Please design the closure for the rod end of an air cylinder in a press feeder. The datum is the inner face of its retaining circlip (DIN 472, 52 × 2), whose lugs leave 41 mm free. The closure sits in a 52 mm steel bore against that face. The cylinder liner ends 13.2 mm inward. The bore's mouth is 6 mm outward, and nothing may project past it.

A chromed 25 mm rod runs through, 140 mm each way at up to 0.85 m/s. It is guided elsewhere and must not bear here. The closure carries a U-cup 25 × 32 × 4.5, a lip wiper 25 × 33 × 4.5 and an O-ring of 2.5 mm cord.

Oiled air at up to 6.9 bar pushes outward with 1.13 kN. If the machine's stop is left out, a soft 40 mm bumper strikes the inner face with about 2 J. Outside there is oil and scale. We need 300 a year.

The rod has its own guides, so this piece only seals. Its bore is 25.4 mm, about 0.2 mm clear all round. I choose phosphor bronze because a rod pushed sideways may still touch, and bronze will not score the chrome.

The flange is 13 mm thick, which leaves 0.2 mm of end play between liner and circlip. Two 5 mm rod-seal grooves would leave only 3 mm of it for three walls. A nose 38 mm across and 5 mm long therefore passes through the circlip, 1.5 mm clear of its lugs, and holds the outer part of the wiper's groove. It ends 1 mm inside the bore's mouth. A 29.3 mm opening gives the wiper's lip room and still holds its 33 mm body.

The O-ring sits halfway along the flange. Everything is turned about one axis, which keeps the seal grooves true to the outside.

The part in OpenSCAD (millimetres):

```openscad
// Gland. Z runs outward from its inner face, and the circlip's inner face is at Z = 13. Its bore clears the rod, which is guided elsewhere.

$fn = 180;

eps = 0.01;
SLIP = 0.05;
EDGE = 0.5;
GROOVE = [2.05, 3.3];  // O-ring cord of 2.5: depth, width; at rest, squeezed 18%
BARREL_D = 52;
PISTON_ROD_D = 25;
GLAND_L = 13;
GLAND_NOSE_D = 38;
GLAND_NOSE_L = 5;
GLAND_BORE = 25.4;
ROD_SEAL_AT = 2.5;
ROD_WIPER_AT = 11;
WIPER_MOUTH_D = 29.3;
// a bought profile seal: the diameters that it lies between and its groove's width
ROD_SEAL = [PISTON_ROD_D, 32, 5];
ROD_WIPER = [PISTON_ROD_D, 33, 5];

d = BARREL_D - SLIP;
length = GLAND_L + GLAND_NOSE_L;

// The half section of a ring-shaped cut between two diameters.
module groove(d0, d1, z0, z1) {
    translate([d0 / 2, z0])
        square([(d1 - d0) / 2, z1 - z0]);
}

// An O-ring's groove in a piece that seals in a bore of d.
module seal_groove(d, z) {
    depth = GROOVE[0];
    width = GROOVE[1];
    groove(d - 2 * depth, d + 1, z - width / 2, z + width / 2);
}

// A profile seal's groove, from z on.
module housing(seal, z) {
    groove(seal[0], seal[1], z, z + seal[2]);
}

// The barrel's step and the nose, with bevelled rims.
module body() {
    polygon([
        [0, 0],
        [d / 2 - EDGE, 0],
        [d / 2, EDGE],
        [d / 2, GLAND_L - EDGE],
        [d / 2 - EDGE, GLAND_L],
        [GLAND_NOSE_D / 2, GLAND_L],
        [GLAND_NOSE_D / 2, length - EDGE],
        [GLAND_NOSE_D / 2 - EDGE, length],
        [0, length]
    ]);
}

// The rod's bore, bevelled at the inner face.
module bore() {
    polygon([
        [-eps, -eps],
        [GLAND_BORE / 2 + EDGE + eps, -eps],
        [GLAND_BORE / 2, EDGE],
        [GLAND_BORE / 2, length + eps],
        [-eps, length + eps]
    ]);
}

// The wiper's mouth, bevelled at the outer face.
module wiper_mouth() {
    z = ROD_WIPER_AT + ROD_WIPER[2];
    polygon([
        [-eps, z - eps],
        [WIPER_MOUTH_D / 2, z - eps],
        [WIPER_MOUTH_D / 2, length - EDGE],
        [WIPER_MOUTH_D / 2 + EDGE + eps, length + eps],
        [-eps, length + eps]
    ]);
}

rotate_extrude()
    difference() {
        body();
        bore();
        wiper_mouth();
        seal_groove(BARREL_D, GLAND_L / 2);
        housing(ROD_SEAL, ROD_SEAL_AT);
        housing(ROD_WIPER, ROD_WIPER_AT);
    }
```
